The gearbox of a robot carriage hangs in a welded cradle: a low plate holds the gearbox and a higher flange bolts to the carriage. This piece is the upright wall that joins them. The low plate's top and the flange's underside are 100 mm apart. From the gearbox's axis, the low plate ends at 81 mm and the flange begins at 74 mm and runs outward. The gearbox itself reaches 70 mm, and the carriage's own shelf begins at 103 mm. The flange is 220 mm long. Two ribs meet the wall's inner face, 90 mm either side of the axis. The pinion, 55 mm below the low plate's top, pushes with 9.2 kN lengthwise, 3.5 kN sideways and 3.2 kN up or down. 200 a year.

Height is given, 100 mm, and I make the wall as long as the flange, 220 mm, so that both ribs land on it. The gap between gearbox and shelf is 33 mm. A wall of 25 mm fits with 4 mm on either side.

Lengthwise the wall is very strong. Sideways it is weaker. 3.5 kN at 155 mm, plus 3.2 kN at about 48 mm, gives 0.7 kN m at the flange. On 220 x 25 mm that is about 31 MPa without counting the ribs, so S235 does. The thickness is there for stiffness, since any give changes the gear mesh.

It stays a plain laser-cut rectangle with no holes. The accurate faces belong to the plate and flange, which are machined after the cradle is welded.

The model, in FreeCAD:

```python
"""Cradle web, drawn lying on its inner face.

X runs lengthwise from the gearbox's axis, Y up from the low plate's top, Z outward from the wall's inner face.
"""

import FreeCAD as App
import Part
from FreeCAD import Vector

FACING = 2  # milled off a seat after welding
FOOT_T = 25
FOOT_Z = 55
TUBE_H = 160
TUBE_Z = FOOT_Z + FOOT_T
TUBE_TOP = TUBE_Z + TUBE_H
BLOCK_H = 60
SEAT_T = 30
SEAT_STOCK = 5
RAIL_Z = TUBE_TOP + SEAT_T - SEAT_STOCK
RACK_SIDE = 39
RACK_Z = 173
MESH_Z = RACK_Z + RACK_SIDE / 2
PINION_FACE = 41
PINION_L = 58
PINION_Z = MESH_Z - PINION_FACE / 2
SHELF_T = 30
SHOULDER = 3
SHELF_Z = RAIL_Z + BLOCK_H - SHOULDER
SHELF_TOP = SHELF_Z + SHELF_T
OUTPUT_NECK = 16
REDUCER_Z = PINION_Z + PINION_L + OUTPUT_NECK
CRADLE_T = 25
CRADLE_Z = REDUCER_Z + FACING - CRADLE_T
WEB_T = 25
WEB_L = 220
CRADLE_FLANGE_Z = SHELF_TOP - 2 * FACING
WEB_H = CRADLE_FLANGE_Z - CRADLE_Z - CRADLE_T

result = Part.makeBox(WEB_L, WEB_H, WEB_T, Vector(-WEB_L / 2, 0, 0))
Part.show(result)
```
